- Driven pulley on the hollow input of a robot's forearm reducer; 300 needed a year.
- Datum: rear end face of that input.
- Input: 34 mm outside, 21 mm bore, six M3 threads on a 27.5 mm circle, 4.5 mm deep. The reducer's fixed housing begins 6 mm in front of the face.
- Belt: round-tooth, 5 mm pitch, 9 mm wide, its middle 20.5 mm behind the face. It comes from a flanged 30-tooth pulley 100 mm away and must run one to one.
- A plastic sleeve, 19 mm across, passes through the middle and turns at another speed.
- Up to 4800 rpm and about 0.9 N m. Dry, inside a closed housing.

One to one means 30 teeth, so the rim is 46.6 mm across. At 0.9 N m the belt pulls with only about 40 N, so 6061 is strong enough, and it adds little inertia at 4800 rpm. The body is turned from both sides; grooves and holes are milled.

A skirt reaches 4 mm over the 34 mm input and centres the pulley. It stops 2 mm short of the fixed housing. Six M3 screws hold an 8 mm web against the end face. Their heads lie in a 35 mm recess under the teeth and are reached from behind. The 21 mm bore leaves about 1 mm round the sleeve.

The toothed rim is 12 mm wide for the 9 mm belt. It has no flanges, since those of the motor's pulley guide the belt.

The model, in build123d:

```python
"""J4 pulley."""

import math
from dataclasses import dataclass
from build123d import *

ELBOW_RISE = 160
FIT = 0.03  # play of a spigot in its H7 seat
CLEAR = {3: 3.4, 4: 4.5, 5: 5.5, 6: 6.6, 8: 9}  # ISO 273 medium
X, Y, Z = Vector(1, 0, 0), Vector(0, 1, 0), Vector(0, 0, 1)
CUT = Mode.SUBTRACT
BULKHEAD_X = (-12, -2)
J4_MOTOR = Vector(39, -80, 100)
J4_FT = 8
J4_OUTZ = 19
J4_L = 51.5
J4_BORE = 21
J4_IND = 34
J4_IPCD = 27.5
J4_INPUT_END = J4_OUTZ + 1 - J4_L


@dataclass(frozen=True)
class Belt:
    """A round-tooth belt over two equal pulleys."""

    pitch: int
    teeth: int  # of each pulley
    centres: float
    back: float
    land: float
    tooth: tuple  # half its outline
    groove: tuple  # width, depth
    width: float = 9

    @property
    def radius(self):
        return self.teeth * self.pitch / (2 * math.pi)


J4_BELT = Belt(5, 30, 100, 1.17, 0.57, ((0.58, 1.94), (1.07, 1.6), (1.44, 0.97), (1.7, 0)), (3.4, 2.2))
J4_BELT_X = 58


def facing(origin, z, x=None):
    """A plane whose z points the given way."""
    return Plane(origin, x or (Y if abs(Vector(z).X) > 0.9 else X), z)


def ring(pcd, count, start=0.0):
    return [(pcd / 2 * math.cos(a), pcd / 2 * math.sin(a)) for a in (math.radians(start + 360 * k / count) for k in range(count))]


def outline(points, radius=0.0, plane=Plane.XY):
    """A polygon with rounded corners."""
    area = sum(a[0] * b[1] - a[1] * b[0] for a, b in zip(points, [*points[1:], points[0]]))
    with BuildSketch() as shape:
        Polygon(*(points if area > 0 else points[::-1]), align=None)
        if radius:
            fillet(shape.vertices(), radius)
    return plane * shape.sketch.face()


def turned(profile, plane=Plane.XY, mode=Mode.ADD, radius=0.0):
    """A profile of (radius, z), revolved about the plane's z axis."""
    revolve(outline(profile, radius, Plane(plane.origin, plane.x_dir, -plane.y_dir)), Axis(plane.origin, plane.z_dir), mode=mode)


@dataclass(frozen=True)
class Holes:
    """A pattern of holes below a plane."""

    face: Plane
    at: list
    d: float
    depth: float
    pitch: float = 0  # tapped
    through: float = 0  # a tapped hole's drill goes on to this depth
    sink: tuple = ()  # counterbore above the plane: diameter, height
    reamed: bool = False
    blind: bool = False  # of a plain hole
    cone: float = 0  # diameter of a 90 degree countersink

    @property
    def drill(self):
        return round(self.d - self.pitch + 0.001, 1) if self.pitch else self.d - 0.2 * self.reamed

    @property
    def drilled(self):
        return self.through or self.depth + 3 * self.pitch + (1 if self.reamed and self.blind else 0)

    def planes(self, above=0.0):
        return [Plane(self.face.from_local_coords((*p, above)), self.face.x_dir, self.face.z_dir) for p in self.at]

    def seats(self, above=0.0, on=Location()):
        return [on * p.location for p in self.planes(above)]

    def threads(self):
        return [{"male": False, "d": self.d, "pitch": self.pitch, "from": p.origin, "to": p.origin - p.z_dir * self.depth} for p in self.planes()]


def clearance(face, at, size, depth, sink=()):
    return Holes(face, at, CLEAR[size], depth, sink=sink)


def drill(*patterns):
    tools = []
    for holes in patterns:
        for p in holes.planes():
            tool = Solid.make_cylinder(holes.d / 2, holes.depth + 1, p.offset(-holes.depth))
            if holes.drilled > holes.depth:
                tool += Solid.make_cylinder(holes.drill / 2, holes.drilled, p.offset(-holes.drilled))
            if holes.sink:
                tool += Solid.make_cylinder(holes.sink[0] / 2, holes.sink[1], p)
            if holes.cone:
                tool += Solid.make_cone(0, holes.cone / 2, holes.cone / 2, p.offset(-holes.cone / 2))
            tools.append(tool)
    add(tools, mode=CUT)


J4_AXIS = facing(Z * ELBOW_RISE, -X)  # the reducer's axis; z runs forward
J4_UNIT = J4_AXIS.offset(-BULKHEAD_X[1] - J4_FT)
J4_PULLEY_FRAME = facing(J4_UNIT.offset(J4_INPUT_END).origin, X, Vector(0, J4_MOTOR.Y, J4_MOTOR.Z - ELBOW_RISE))  # its x points at the motor
J4_TEETH_AT = tuple(J4_BELT_X - J4_PULLEY_FRAME.origin.X + u for u in (-6, 6))
J4_PULLEY_WEB = 8
J4_PULLEY = [(J4_IND / 2 + FIT / 2, -4), (20.5, -4), (20.5, J4_TEETH_AT[0]), (round(J4_BELT.radius - J4_BELT.land, 2), J4_TEETH_AT[0]), (round(J4_BELT.radius - J4_BELT.land, 2), J4_TEETH_AT[1]),
             (17.5, J4_TEETH_AT[1]), (17.5, J4_PULLEY_WEB), (J4_BORE / 2, J4_PULLEY_WEB), (J4_BORE / 2, 0), (J4_IND / 2 + FIT / 2, 0)]
J4_PULLEY_HOLES = clearance(Plane.XY.offset(J4_PULLEY_WEB), ring(J4_IPCD, 6), 3, J4_PULLEY_WEB)


def pulley_grooves(belt, span):
    (width, depth), rim = belt.groove, belt.radius - belt.land
    with BuildSketch(Plane.XY.offset(span[0])) as grooves:
        with PolarLocations(rim - depth + width / 2 + 0.75, belt.teeth, 90 - 180 / belt.teeth):
            SlotCenterToCenter(1.5, width)
    extrude(grooves.sketch, span[1] - span[0], mode=CUT)


with BuildPart() as pulley:
    turned(J4_PULLEY)
    pulley_grooves(J4_BELT, J4_TEETH_AT)
    drill(J4_PULLEY_HOLES)

result = pulley.part
```
